- Sits in the throat of a two-finger gripper: picked parts rest against it, and it keeps them off two turning worm wheels.
- Datum: gripper axis x = 0; depth is measured toward the fingertips from the wrist axis.
- Fixed bridge behind it: face at depth 194.1, 15.8 wide, M2 threads at x = ±6.2. A Ø4 shaft tip turns flush with that face at x = 0.
- Wheels: axes at x = ±30, depth 181, tip radius 23.05, 5.8 thick. Fully open, their teeth reach x = ±22.7 at depth 202.9.
- Finger links pass on both sides, 14.2 mm apart.
- Load: parts of up to 1 kg pushed in.
- Indoors, black.
- One a year.

Work should find a smooth seat, and the teeth must stay covered with the gripper open. One curved strip does both: an R49.5 arc, 48 long and 11 wide, with wings 3 thick. Its back passes the open wheels' teeth by 0.6 mm, and its sides clear the finger links by 1.6.

Round parts push on the middle, so there the strip thickens into a block, 17.8 wide, that lies flat on the bridge.

A flat end wider than the block rests on the wings instead, and sets their thickness. At 1.5 mm, 1 kg on their tips, 5 N each, would bend them by about 0.8 mm where the open wheels' teeth pass 0.6 mm behind (PA12 at 1,700 MPa, 15 mm from block to tip). At 3 mm, even 10 N on one tip bends it by only 0.2 mm there.

Two M2 screws hold it. Their heads stand on a 2 mm floor in Ø4.2 wells, over 3.5 mm below the surface, where they can't scratch a part. A Ø5 relief, 0.5 deep, keeps the block off the turning shaft tip.

PA12 printed from powder gives the arc, block and wells in one piece, and it is softer than the parts it meets. It is painted black.

CAD program (CadQuery, mm):

```python
"""Palm guard. Work seats on it, backed by the worm bridge; its wings cover the wheels' teeth."""

import cadquery as cq


def mirrored(point):
    return [point, (-point[0], point[1])]


PRINT_HOLE = 0.4
CLEAR = {2: 2.4, 2.5: 2.9, 3: 3.4, 4: 4.5, 5: 5.5, 6: 6.6}
CAP_HEAD = {2: 3.8, 2.5: 4.5, 3: 5.5, 4: 7, 5: 8.5, 6: 10}
THROAT, THROAT_RADIUS = 195, 56
WORM_FOOT = 188.5
WORM_THRUST = (4, 9, 4)  # thrust ball bearing F4-9M, which takes the push of a closing grip
PALM_GUARD, PALM_GUARD_SCREWS = (48, 11, 3), mirrored((6.2, 0))  # length, width and wall, which keeps a wide part's push off the wheels
PALM_GUARD_RADIUS = 49.5  # it stands 6.5 into the throat, where the open wheels need the room
FROM_BASE = (True, True, False)


BRIDGE_WIDTH = 15.8
BRIDGE_HEIGHT = 5.6
GUARD_SEAT = WORM_FOOT + BRIDGE_HEIGHT

(length, width, wall), centre = PALM_GUARD, (0, THROAT + THROAT_RADIUS)
seat = cq.Workplane("XY", origin=(0, 0, GUARD_SEAT))

result = (
    cq.Workplane("XZ")
    .moveTo(*centre)
    .circle(PALM_GUARD_RADIUS + wall)
    .extrude(width / 2, both=True)
    .union(seat.box(BRIDGE_WIDTH + 2, width, 8, centered=FROM_BASE))
    .intersect(seat.box(length, width, 20, centered=FROM_BASE))
    .cut(cq.Workplane("XZ").moveTo(*centre).circle(PALM_GUARD_RADIUS).extrude(width, both=True))
    .cut(seat.circle((WORM_THRUST[0] + 1) / 2).extrude(0.5))  # clears the worm's tip
    .cut(seat.pushPoints(PALM_GUARD_SCREWS).circle(CLEAR[2] / 2).extrude(10))
    .cut(
        seat.workplane(offset=2)
        .pushPoints(PALM_GUARD_SCREWS)
        .circle((CAP_HEAD[2] + PRINT_HOLE) / 2)
        .extrude(8)
    )
)
```
